The body of a crawler's tilting camera head; 200 a year. Datum: the crossing of tilt axis (x) and lens axis (z, forward).

- Fork: arms at x ±31.5, base 54.5 behind the axis.
- Each side: bearing 10 × 19 × 5 from x 22.5; bonded seal carrier 20.95 across, x 27.7 to 31. At +x a fixed 4 mm pin on radius 14, straight behind the axis and reaching in to x 28.9, limits tilt to ±140°.
- Inside: camera carrier and motor, x ±21, y −25 to 36, seat z 16, snout 26.95 to z 18; M2.5 at (±6; −20.6). Tilt gear, 47 across, x 17.2 to 21.2.
- Window 35 × 3, outer face z 31; its frame's M3 on 52.6 × 37.4.
- Lamps at z 20, above and below: M2.5 at (±24.4; 32), (0; 41); wires at y ±34.5 through 5 mm.
- Back cover at z −20: M2.5 on 55 × 36.
- 35 m of water; lamps give heat.

The head must be light to tilt and must carry the lamps' heat away, so it is 6061 aluminium, turned to its round outline, milled, and anodised black.

It is a disc of 48.5 mm radius with flats at x ±31, which clear the arms by 0.5 mm. Its rear edge swings at √(48.5² + 20²) = 52.5 mm, 2 mm clear of the fork's base. A block in front carries the window.

The cavity, 43 × 76 mm, opens to the back, so one O-ring seals its mouth. It is 36 mm deep, with a deeper slot to z 24 for the tilt gear. The side walls are 9.5 mm thick and hold bearing and seal carrier in one stepped bore. A groove 4.4 mm wide in one flat gives the stop pin its 140° each way. The 4 mm front wall spans 43 mm: 0.345 × 43²/(2 × 4²) = 20 MPa. Three grooves round the rim add surface for cooling.

CAD program (CadQuery, mm):

```python
"""Head shell."""

import math

import cadquery as cq

PITCH = {2: 0.4, 2.5: 0.45, 3: 0.5, 4: 0.7, 5: 0.8, 6: 1, 9.7: 0.907}  # ISO coarse; 9.7 is the 1/8 inch pipe thread
CORE = {2: 1.6, 2.5: 2.05, 3: 2.5, 4: 3.3, 5: 4.2, 6: 5, 9.7: 8.8}  # tap drills
FACE_GROOVE = 2.4
FACE_DEPTH = 1.4
GROOVE = 2
GROOVE_DEPTH = 1.15
BEARING_PRESS = 0.01
LEAD = 0.3  # lead-in chamfers
PAN_BEARING = (10, 19, 5)  # 6800
SEAL_LAND = 2.3  # from a wall to the middle of its seal groove
PAN_RANGE = 140
STOP_R = 14
STOP_D = 4
HEAD_R = 48.5
HEAD_HALF = 31
HEAD_Z = (-20, 20, 31)
FINS_Z, FIN_GROOVE = (5, 9, 13), 1.5
CAVITY, CAVITY_Z, LENS_HOLE = (43, 76), 16, 27
BLOCK_HALF = 24
LENS_SCREWS = (52.6, 37.4)
GLASS = (35, 3)
HEAD_SCREWS = (55, 36)
LAMP_WAY = 5
LED_BOARD_Y = 34.5
LAMP_SCREWS = [(-24.4, 32), (24.4, 32), (0, 41)]
PAN_BEARING_X = 22.5
PAN_GEAR_ROOM = (22, 24)
GLAND_D, GLAND_X = 21, (27.7, HEAD_HALF)  # the rings that carry the pan seals
CRADLE_SCREWS = [(x, -20.6) for x in (-6, 6)]


def grid(size):
    return [(a * size[0] / 2, b * size[1] / 2) for a in (-1, 1) for b in (-1, 1)]


def level(z):
    return cq.Workplane("XY", origin=(0, 0, z))


def tapped(points, z, d, depth, way=-1):
    """Blind threads from z, down or up (way), drilled a little over 1.5 pitches deeper."""
    drill = depth + round(1.5 * PITCH[d] + 0.15, 1)
    thread = level(z).pushPoints(points).circle(d / 2).extrude(way * depth)
    return thread.union(level(z).pushPoints(points).circle(CORE[d] / 2).extrude(way * drill))


def slab(x, y, z, radius=0):
    """A block between two x, y and z, with round upright corners."""
    x, y = (v if isinstance(v, tuple) else (-v, v) for v in (x, y))
    block = (
        level(z[0])
        .center(sum(x) / 2, sum(y) / 2)
        .rect(x[1] - x[0], y[1] - y[0])
        .extrude(z[1] - z[0])
    )
    return block.edges("|Z").fillet(radius) if radius else block


def arc_track(radius, start, sweep, width):
    """The groove in which a stop pin runs."""

    def polar(r, angle, along=0):
        a = math.radians(angle)
        return (r * math.cos(a) - along * math.sin(a), r * math.sin(a) + along * math.cos(a))

    w, middle, end = width / 2, start + sweep / 2, start + sweep
    return (
        cq.Workplane("YZ", origin=(HEAD_HALF, 0, 0))
        .moveTo(*polar(radius + w, start))
        .threePointArc(polar(radius + w, middle), polar(radius + w, end))
        .threePointArc(polar(radius, end, w), polar(radius - w, end))
        .threePointArc(polar(radius - w, middle), polar(radius - w, start))
        .threePointArc(polar(radius, start, -w), polar(radius + w, start))
        .close()
    )


def head_seal(grow):
    """The outline of the head seal, grown or shrunk, as deep as its groove."""
    land = SEAL_LAND + grow
    return slab(CAVITY[0] / 2 + land, CAVITY[1] / 2 + land, (back, back + FACE_DEPTH), 5 + land)


back, front, top = HEAD_Z
fins = [
    (HEAD_R - depth, z + side * FIN_GROOVE / 2)
    for z in FINS_Z
    for depth, side in ((0, -1), (FIN_GROOVE, -1), (FIN_GROOVE, 1), (0, 1))
]
shell = (
    cq.Workplane("XZ")
    .polyline([(0, back), (HEAD_R, back), *fins, (HEAD_R, front - 2.5), (HEAD_R - 2.5, front), (0, front)])
    .close()
    .revolve(360, (0, 0), (0, 1))
    .intersect(slab(HEAD_HALF, HEAD_R + 1, (back, front)))
    .union(slab(HEAD_HALF, BLOCK_HALF, (front, top)))
    .cut(slab(CAVITY[0] / 2, CAVITY[1] / 2, (back, CAVITY_Z), 5))
)
# room for the pan gear
shell = shell.cut(slab((CAVITY[0] / 2 - 10.5, CAVITY[0] / 2), PAN_GEAR_ROOM[0], (back, PAN_GEAR_ROOM[1]), 5))
shell = shell.cut(head_seal(FACE_GROOVE / 2).cut(head_seal(-FACE_GROOVE / 2)))

# lens hole, glass seat and its seal groove
shell = (
    shell.cut(level(top).circle((GLASS[0] + 0.2) / 2).extrude(-(GLASS[1] + 0.15)))
    .cut(level(top).circle(LENS_HOLE / 2).extrude(CAVITY_Z - top))
    .cut(level(top - GLASS[1]).circle(15 + GROOVE).circle(15).extrude(-GROOVE_DEPTH))
)

# screws and lamp wire ways
shell = (
    shell.cut(tapped(grid(LENS_SCREWS), top, 3, 7))
    .cut(tapped([(a, way * v) for way in (-1, 1) for a, v in LAMP_SCREWS], front, 2.5, 5))
    .cut(
        level(front)
        .pushPoints([(0, way * LED_BOARD_Y) for way in (-1, 1)])
        .circle(LAMP_WAY / 2)
        .extrude(CAVITY_Z - front)
    )
    .cut(tapped(grid(HEAD_SCREWS), back, 2.5, 6.5, way=1))
    .cut(tapped(CRADLE_SCREWS, CAVITY_Z, 2.5, 4.5, way=1))
)

# pan gland and bearing seats
gland_r, bearing_r = GLAND_D / 2, (PAN_BEARING[1] - BEARING_PRESS) / 2
pan_bore = (
    cq.Workplane("XY")
    .polyline([
        (HEAD_HALF, 0),
        (HEAD_HALF, gland_r + LEAD),
        (HEAD_HALF - LEAD, gland_r),
        (GLAND_X[0], gland_r),
        (GLAND_X[0], bearing_r + LEAD),
        (GLAND_X[0] - LEAD, bearing_r),
        (PAN_BEARING_X, bearing_r),
        (PAN_BEARING_X, 7.5),
        (CAVITY[0] / 2, 7.5),
        (CAVITY[0] / 2, 0),
    ])
    .close()
    .revolve(360, (0, 0), (1, 0))
)
shell = shell.cut(pan_bore).cut(pan_bore.mirror("YZ"))

track = arc_track(STOP_R, -90 - PAN_RANGE + 0.8, 2 * PAN_RANGE - 1.6, STOP_D + 0.4)  # for the stop pin
shell = shell.cut(track.extrude(-2.5))

result = shell
```
